Where a lift-out dust bin sits on the suction duct of a floor robot, the joint must be airtight each time the bin is put back. The duct ends in a flat rim, with an opening of 48 x 7 mm and walls 3 mm thick; the bin's flat underside comes to rest 2.8 mm above it, with an inlet of about 49 x 8 mm on the same centre. The housing round the joint leaves a hole of 59 x 18 mm. The seal may push the bin up with no more than 3 N, and sees dust, sand and some damp. 60,000 a year.

Soft polyurethane foam seals uneven plastic faces at very little force, and can be die cut from sheet.

A 4 mm sheet is squeezed to 2.8 mm, which is 30 %. A 3 mm sheet would be squeezed by only 0.2 mm, and slightly warped mouldings would use that up. The opening matches the duct's 48 × 7 mm with rounded corners, so no edge stands in the stream to catch hair.

The ring is 4 mm wide, 56 × 15 mm outside. It overlaps the 3 mm rim by 1 mm and still has 1.5 mm to the housing all round. Its area is 470 mm²; with foam that gives 5 kPa at this squeeze, it pushes with 2.4 N. It is glued to the duct, not to the bin, which gets washed.

CAD program (CadQuery, mm):

```python
"""Duct gasket."""

import cadquery as cq

PORT = (48, 7)
GASKET_T = 4
GASKET_W = 4

port = (
    cq.Workplane("XY")
    .rect(PORT[0], PORT[1])
    .extrude(GASKET_T)
    .edges("|Z")
    .fillet(3)
)

gasket = (
    cq.Workplane("XY")
    .rect(PORT[0] + 2 * GASKET_W, PORT[1] + 2 * GASKET_W)
    .extrude(GASKET_T)
    .edges("|Z")
    .fillet(3 + GASKET_W)
    .cut(port)
)

result = gasket
```
